The mouth of a floating-litter basket is a frame inside a tray of 1.2 mm aluminium, 447.6 mm wide between its walls; this part is the upright at each side. It stands against the wall, between a lower and an upper cross tube that are 20 mm square and 208.8 mm apart. When the boat backs, a flap 430 mm wide swings up from behind and must come to rest against both uprights, with up to 28 N on each, while as much of the mouth as possible stays clear for litter. It is under water for half its height all season, and 100 are needed a year.

The flap needs a landing, and the thin wall needs something stiff behind it. A length of 20 × 20 × 1.5 mm tube in 6061-T6 gives both, and its faces run flush with those of the cross tubes, so the corners weld without steps.

With 20 mm at each side the mouth stays 408 mm clear, and the flap overlaps each upright by 11 mm. Strength doesn't set the size: 28 N in the middle of 209 mm is 1.5 N m, about 2 MPa.

It is sawn square to 208.8 mm and welded in at both ends, which would make it a closed vessel. Gas could then blow out the last weld, and any leak would fill it for good. A 4.5 mm hole therefore goes through front and back 20 mm from each end: one pair drains, the other lets air in, and which way up the post is fitted makes no difference. Below the lower pair 18 mm of water, about 5 ml, stays in the foot until the basket is tipped onto its mouth, when it runs out through the front holes.

The part in OpenSCAD (millimetres):

```openscad
// Mouth post.

$fn = 96;

CLEAR_4 = 4.5;  // M4 clearance hole, ISO 273 medium
BAR = 20;  // square tube of the basket's mouth
BAR_WALL = 1.5;
BASKET_H = 250;
TRAY_T = 1.2;
MOUTH_POST_L = BASKET_H - TRAY_T - 2 * BAR;

eps = 0.01;

// A length of tube along x, about its middle.
module square_tube(size, wall, length) {
    difference() {
        cube([length, size, size], center = true);
        cube([length + 2 * eps, size - 2 * wall, size - 2 * wall], center = true);
    }
}

difference() {
    square_tube(BAR, BAR_WALL, MOUTH_POST_L);
    for (side = [-1, 1])  // drains
        translate([side * (MOUTH_POST_L / 2 - BAR), 0, 0])
            rotate([90, 0, 0])
                cylinder(d = CLEAR_4, h = BAR + 2 * eps, center = true);
}
```
